A 4.8 kg battery, 120 long, 150 wide and 160 high, must stay put in a robot that brakes, tilts and travels by van, yet lift out by hand. The datum is the battery's centre on top of a steel seat plate, x forward (mm): the seat has M6 threads at x = 39 and -15, y = ±63, and reaches from x = -34 to 58. Two foam pads, 30 x 104 and 6 high under load, lie at x = ±40, and a 25 mm lashing strap runs across the battery in the y direction. The body's inner wall is 74 behind the datum, and everything enters through a hatch 176 wide whose sill is 64 above the seat; 300 are needed a year, in a dry place.

Walls locate the battery and the strap holds it down, so a shallow open box is enough. It is laser-cut and folded from 1.2 mm steel, then powder-coated.

Inside it measures 126 x 156, which gives the battery 3 mm of play a side and lets it lift without jamming. The walls are 30 high. That is well below the hatch sill, so they add nothing to the lift. They stop 8 mm short of the corners, which leaves the four bends free of each other and needs no welding.

The side walls have 28 x 4 slots for the looped ends of the 25 mm strap. All four walls are rounded at their top corners.

Four 6.6 mm holes match the seat. The M6 button heads stand 3.3 mm high, under a battery that rides 6 mm up on its pads. The outside width of 158.4 passes the 176 hatch, so the tray can be fitted after the body is on.

The model, in build123d:

```python
"""Battery tray."""

import math
from collections import namedtuple
from build123d import *

SIDES = (1, -1)
WEIGHT_X = -156
WEIGHT_SCREWS = (54, 126)
BATTERY = (120, 150, 160)
BATTERY_X = -168
BATTERY_PLAY = 3
WELL_T = 1.2
WELL_H = 30
WELL_SLOT = (28, 4)
WELL_SLOT_Z = 18


def grid(width, height, x=0, y=0):
    return [(x + i * width / 2, y + j * height / 2) for i in SIDES for j in SIDES]


def polar(radius, degrees, x=0, y=0):
    return x + radius * math.cos(math.radians(degrees)), y + radius * math.sin(math.radians(degrees))


Blank = namedtuple("Blank", "flat t base bends taps reams", defaults=((0, 0), (), (), ()))
Bend = namedtuple("Bend", "start end angle radius")


def k_factor(t, radius):
    return 0.38 if radius <= t else 0.43 if radius <= 3 * t else 0.5


def allowance(t, radius, angle=90):
    return math.radians(abs(angle)) * (radius + t * k_factor(t, radius))


def laid_out(face, height, t, radius=None):
    """Where a point of a flange lies in the flat, if the flange's outside stands at face and the point height beyond the outside of the base."""
    radius = radius or t
    return face - 2 * (t + radius) + allowance(t, radius) + height


def flange(heading, face, across, angle, t, origin=(0, 0), radius=None):
    """The bend of a flange that points toward heading, with its outside at face; the inner radius is one thickness unless given."""
    radius = radius or t
    middle = polar(face - t - radius + allowance(t, radius) / 2, heading, *origin)
    return Bend(polar(across[1], heading + 90, *middle), polar(across[0], heading + 90, *middle), angle, radius)


def panels(blank):
    """The flat faces of a blank between its bends, each with the place that the bends give it, and the bends as solids."""
    zones = []
    for b in blank.bends:
        along = (Vector(b.end) - Vector(b.start)).normalized()
        half = Vector(-along.Y, along.X) * (allowance(blank.t, b.radius, b.angle) / 2)
        zones.append((b, along, half, Vector(b.start), Vector(b.end)))
    cuts = [Face(Wire.make_polygon([p - half - along * 0.01, q - half + along * 0.01, q + half + along * 0.01, p + half - along * 0.01])) for _, along, half, p, q in zones]
    faces = list((blank.flat.cut(*cuts) if cuts else blank.flat).faces())
    find = lambda point: next(k for k, f in enumerate(faces) if f.is_inside(point))
    places, knees = {find(Vector(blank.base)): Location()}, []
    while zones:
        b, along, half, p, q = zone = next(z for z in zones if find((z[3] + z[4]) / 2 - z[2] * 1.02) in places)
        zones = [z for z in zones if z is not zone]
        parent = places[find((p + q) / 2 - half * 1.02)]
        axis = Axis(p - half + Vector(0, 0, blank.t + b.radius if b.angle > 0 else -b.radius), along if b.angle > 0 else -along)
        edge = Face(Wire.make_polygon([p - half, q - half, q - half + Vector(0, 0, blank.t), p - half + Vector(0, 0, blank.t)]))
        knees.append(Solid.revolve(edge, abs(b.angle), axis).moved(parent))
        turn = Location(axis.position) * Location((0, 0, 0), axis.direction, abs(b.angle)) * Location(-axis.position)
        places[find((p + q) / 2 + half * 1.02)] = parent * turn * Location(half * -2)
    return [(faces[k], place) for k, place in places.items()], knees


WEIGHT_HOLES = grid(*WEIGHT_SCREWS, WEIGHT_X)
WELL_FACES = [size / 2 + BATTERY_PLAY + WELL_T for size in BATTERY[:2]]


def pan_blank(halves, depth, t, corner):
    """The flat and the bends of an open box, whose walls end short of its corners."""
    spans = [h - corner for h in halves]
    with BuildSketch() as s:
        Rectangle(2 * (halves[0] - 2 * t - 0.2), 2 * (halves[1] - 2 * t - 0.2))
        Rectangle(2 * laid_out(halves[0], depth, t), 2 * spans[1])
        Rectangle(2 * spans[0], 2 * laid_out(halves[1], depth, t))
    return s.sketch, [flange(90 * k, halves[k % 2], (-spans[1 - k % 2], spans[1 - k % 2]), 90, t) for k in (1, 3, 0, 2)]


def battery_tray_blank():
    flat, bends = pan_blank(WELL_FACES, WELL_H, WELL_T, 8)
    with BuildSketch() as s:
        add(flat)
        fillet([v for v in s.vertices() if abs(v.X) > WELL_FACES[0] or abs(v.Y) > WELL_FACES[1]], 5)
        with GridLocations(0, 2 * laid_out(WELL_FACES[1], WELL_SLOT_Z, WELL_T), 1, 2):
            RectangleRounded(*WELL_SLOT, 1, mode=Mode.SUBTRACT)
        with Locations([(x - BATTERY_X, y) for x, y in WEIGHT_HOLES]):
            Circle(3.3, mode=Mode.SUBTRACT)
    return Blank(s.sketch, WELL_T, (0, 0), bends)


blank = battery_tray_blank()

flats, knees = panels(blank)
with BuildPart() as p:
    add([Solid.extrude(face, (0, 0, blank.t)).moved(place) for face, place in flats] + knees)
    for x, y, d in (*blank.taps, *blank.reams):
        with Locations(next(place for face, place in flats if face.is_inside((x, y, 0))) * Pos(x, y, blank.t / 2)):
            Cylinder(d / 2, blank.t + 1, mode=Mode.SUBTRACT)

result = p.part
```
